This part carries the seat and stem guide of the air valve in a paint gun, and screws into the aluminium body from the front. Depths run from the body's sealing face, where a 10.2 x 12 x 1 mm flat ring lies: the bore is M10 x 1 to 9 mm, then 9 mm wide to about 12 mm, and 8.3 mm from about 13 to 17 mm; supply air waits behind the seat, which must lie 16 mm deep, and leaves by a passage in the bore's side between 7 and 11 mm. A poppet with a 45 degree cone from 6.8 to 3.8 mm closes from behind on a 2.54 mm stem, whose 2.5 x 1 mm O-ring is held by an M6 x 0.75 gland, 8.3 mm long under its head. Supply can reach 10 bar, nothing may stand more than 12 mm ahead of the face, and 60,000 a year are wanted.

Two leaks must be stopped: forward past the housing, and out along the stem. I turn the part from 12 mm hexagon brass and nickel it.

At the rear, a 6.7 mm groove takes a 6.5 x 1 O-ring. In the 8.3 mm bore it has 0.8 mm of room, a squeeze of a fifth, and it keeps supply from the outlet. The mouth of a 4.5 mm bore is the seat. Round the stem that bore leaves 10.8 mm², and a 3 mm cross hole through both walls gives 14 mm², so the exit doesn't choke it. Outside, the body is necked to 7.2 mm there, so air can run round to the passage.

From the front come the gland's thread and a 4.1 mm pocket, which squeezes the stem's O-ring by a fifth. A 2.7 mm hole guides the stem. Under the hexagon a 10 mm step centres the flat ring.

The model, in CadQuery:

```python
"""Valve housing. Z runs forward from the seat, at z = 0; the body's sealing face lies at z = 16, so a depth in the bore is 16 - z."""

from math import cos, radians, tan
import cadquery as cq

POINT = tan(radians(31)) / 2  # length of a drill's point, for each mm of diameter


def thread(d, pitch, length):
    return (d, length, 0.6 * pitch)


def height(steps):
    return sum(length for _, length, _ in steps)


ROD_HOLE = 2.7
SEAL_D, SEAL_LENGTH = 4.1, 1.5  # the pocket of the 2.5 x 1 O-ring on the valve stem
VALVE_HOUSING = [(8.2, 1, 0.2), (6.7, 1.4, 0), (8.2, 1.2, 0.2), (7.2, 5.4, 0), thread(10, 1, 5.6), (8.7, 1.5, 0), (10, 0.9, 0)]  # (diameter, length, chamfer); the step under the hexagon centres the gasket
HEXAGON, HEXAGON_LENGTH = 12, 4
VALVE_SEAT, SEAT_DEPTH, GLAND_DEPTH, VALVE_PORT = 4.5, 8.2, 8.4, 3
VALVE_CROSS = 6.5
VALVE_GLAND_BORES = [(5.25, GLAND_DEPTH), (6, 7.2), (SEAL_D, GLAND_DEPTH - 0.1 + SEAL_LENGTH), (ROD_HOLE, 13)]  # (diameter, depth); the M6 x 0.75 thread is plain, at the major diameter


def contour(steps):
    """The turned outline as (radius, z), chamfered where a diameter stands over its neighbour."""
    points, z = [], 0
    diameters = [d for d, _, _ in steps]
    for before, (d, length, edge), after in zip([0, *diameters], steps, [*diameters[1:], 0]):
        r, end = d / 2, z + length
        rises = [max(d - other, 0) / 2 for other in (before, after)]
        start, stop = (rise if edge and rise < edge + 0.2 else min(rise, edge) for rise in rises)
        points += [(r - start, z), (r, z + start), (r, end - stop), (r - stop, end)]
        z = end
    return [p for p, q in zip(points, [None, *points]) if not q or abs(p[0] - q[0]) + abs(p[1] - q[1]) > 1e-6]


def spin(points):
    """Revolves an outline of (radius, z), closed along the axis, about Z."""
    return cq.Workplane("XZ").polyline(points).close().revolve(360, (0, 0), (0, 1))


# turned barrel
shoulder = height(VALVE_HOUSING)
barrel = spin([(0, 0), *contour(VALVE_HOUSING), (0, shoulder)])

# hexagon, its corners chamfered at both ends
corners = HEXAGON / cos(radians(30))
rim = corners / 2 - 0.04 * HEXAGON
top = shoulder + HEXAGON_LENGTH
bevel = spin([
    (0, shoulder),
    (rim, shoulder),
    (rim + HEXAGON_LENGTH / 2, shoulder + HEXAGON_LENGTH / 2),
    (rim, top),
    (0, top),
])
head = (
    cq.Workplane("XY", origin=(0, 0, shoulder))
    .polygon(6, corners)
    .extrude(HEXAGON_LENGTH)
    .intersect(bevel)
)
housing = barrel.union(head)

# gland, seal pocket and rod hole from the top
for d, depth in VALVE_GLAND_BORES:
    housing = housing.cut(cq.Workplane("XY", origin=(0, 0, top)).circle(d / 2).extrude(-depth))

# valve seat from the bottom, with the drill's point
seat = spin([
    (0, 0),
    (VALVE_SEAT / 2, 0),
    (VALVE_SEAT / 2, SEAT_DEPTH),
    (0, SEAT_DEPTH + VALVE_SEAT * POINT),
])

# cross port through both walls
port = cq.Workplane("YZ", origin=(0, 0, VALVE_CROSS)).circle(VALVE_PORT / 2).extrude(corners, both=True)

result = housing.cut(seat).cut(port)
```
